The three legs of our table lamp try to spread under load, and this part ties them together near the feet. Heights are from its underside, radii from the lamp's axis.

The legs stand 120 degrees apart. Their inner edges lean inward going up: radius 130.1 at the underside, 129.6 at 3 mm above it. Each leg is bolted to a steel lug, 20 mm wide, 12 mm high and 15 mm long, fixed under this part with its outer face at radius 131.2. The leg must seat on the lug and on nothing else. Each leg pulls outward with up to 75 N when its foot is knocked.

The lamp's 6.4 mm cord passes through at radius 104, in line with the front leg, in a snap-in bush for a 12.7 mm hole. Weight this low helps the lamp stand, but keep it under 1.5 kg. It is in plain view. 10,000 a year.

A 75 N pull is nothing for sheet steel, so weight and fit decide this part. I make it a plain round disc of DC01, which the lugs can be welded to and a die can blank and pierce.

Thickness follows from the weight allowed. At 3 mm the disc weighs π × 129² × 3 × 7.85 × 10⁻⁶ = 1.2 kg. At 4 mm it would be 1.6 kg, over the limit.

The diameter is 258 mm. That leaves about 0.6 mm to the legs at the upper edge, where they come closest, so each leg meets its lug first.

The only hole is the 12.7 mm one for the cord bush, 104 mm from the centre. Its edge stays about 6 mm clear of the front lug. A metallic bronze powder coat goes on after welding.

The part in CadQuery (millimetres):

```python
"""Brace disc."""

import cadquery as cq

DISC_D = 258
DISC_T = 3
BUSH_R = 104
BUSH_HOLE = 12.7

result = (
    cq.Workplane("XY")
    .circle(DISC_D / 2)
    .extrude(DISC_T)
    .faces(">Z")
    .workplane(origin=(0, 0, DISC_T))
    .center(0, -BUSH_R)
    .hole(BUSH_HOLE)
)
```
